- Carries the friction disc of a holding brake on a motor shaft; the disc must slide freely along it.
- Datum: the hub's rear face.
- Shaft: seat 30.02, between a circlip at 0 and a shoulder at 17; key 8 wide, standing 3 proud.
- Disc: phenolic, its bore moulded to suit this part, between 46 and 52 across, and engaged over about 7 mm from the rear.
- Three leaf springs, 2 wide and 120° apart, take up the play. Each clips over both ends of a 12 mm edge and needs 0.45 of extra room beside it.
- Torque: 25 N m either way, at standstill. Room 54 across.
- Dry, up to 120 °C; 3,000 a year.

The soft partner here is the disc, so I spread the torque over many teeth. Eighteen on a 51 mm diameter leave fifteen to carry when three flanks are set back for the springs. 25 N m at a radius of 24 mm is about 1,040 N, or 69 N a tooth; on 2.5 x 7 mm that is 4 MPa.

I turn the hub from C45, mill the gaps and broach the keyway. The gaps have flanks at 25° and a round root, which a mould can copy. Three of them are shifted along one flank, which sets the other back by 0.45 for a leaf.

The teeth are 12 long, the leaves' span. Ahead of them the hub drops to a neck of 41, below the 43 root, so that a leaf can hook over the front end too. The neck fills the length to the shaft's shoulder. Over the keyway it still has about 1.8 mm of wall.

The part in CadQuery (millimetres):

```python
"""Brake hub."""

import math
import cadquery as cq

LEAD_IN = 0.5
KEY_W = 8
KEY_PROUD = 3.3
HUB_L = 17
HUB_BORE = 30
HUB_NECK_D = 41
SPLINES = 18
SPLINE_D = 51
SPLINE_ROOT_D = 43
SPLINE_L = 12
SPLINE_R = 1.6
SPLINE_FLANK = 25
LEAF_ROOM = 0.45


def polar(r, angle):
    return r * math.cos(math.radians(angle)), r * math.sin(math.radians(angle))


def turn(point, angle):
    c, s = polar(1, angle)
    return point[0] * c - point[1] * s, point[0] * s + point[1] * c


def chamfered(corners):
    """A turned outline as (radius, z) points, from corners (diameter, z) or (diameter, z, chamfer)."""
    points = [cq.Vector(c[0] / 2, c[1]) for c in corners]
    out = []
    for k, (corner, p) in enumerate(zip(corners, points)):
        ends = [p + (points[n % len(points)] - p).normalized() * corner[2] for n in (k - 1, k + 1)] if len(corner) > 2 else [p]
        out += [(q.x, q.y) for q in ends]
    return out


def turned(corners):
    """A turned shape about the z axis."""
    return cq.Workplane("XZ").polyline(chamfered(corners)).close().revolve(360, (0, 0, 0), (0, 1, 0))


SPLINE_CENTRE = SPLINE_ROOT_D / 2 + SPLINE_R
LEAF_ANGLES = (60, 180, 300)
LEAF_SHIFT = polar(LEAF_ROOM / math.sin(math.radians(2 * SPLINE_FLANK)), 180 - SPLINE_FLANK)  # a gap that is moved along one flank sets the other back


def on_flank(up, side=1):
    """A point on the flank of the spline gap on the x axis, up from the root arc."""
    x, y = turn((up, side * SPLINE_R), side * SPLINE_FLANK)
    return SPLINE_CENTRE + x, y


def spline_gap():
    return (
        cq.Workplane("XY")
        .moveTo(*on_flank(0, -1))
        .lineTo(*on_flank(6, -1))
        .lineTo(*on_flank(6))
        .lineTo(*on_flank(0))
        .threePointArc((SPLINE_ROOT_D / 2, 0), on_flank(0, -1))
        .close()
        .extrude(HUB_L)
    )


HUB_RIM = [(HUB_NECK_D, HUB_L, LEAD_IN), (HUB_NECK_D, SPLINE_L), (SPLINE_D, SPLINE_L), (SPLINE_D, 0, LEAD_IN)]
HUB_BORES = [(HUB_BORE, HUB_L, 0.8), (HUB_BORE, 0, 0.3)]

hub = turned([*HUB_RIM, *HUB_BORES[::-1]])

gap = spline_gap()
for k in range(SPLINES):
    hub = hub.cut(gap.rotate((0, 0, 0), (0, 0, 1), k * 360 / SPLINES))

leaf_gap = gap.translate((*LEAF_SHIFT, 0))
for angle in LEAF_ANGLES:
    hub = hub.cut(leaf_gap.rotate((0, 0, 0), (0, 0, 1), angle))

hub = hub.cut(cq.Workplane("XY").box(HUB_BORE / 2 + KEY_PROUD, KEY_W, HUB_L, centered=(False, True, False)))

result = hub
```
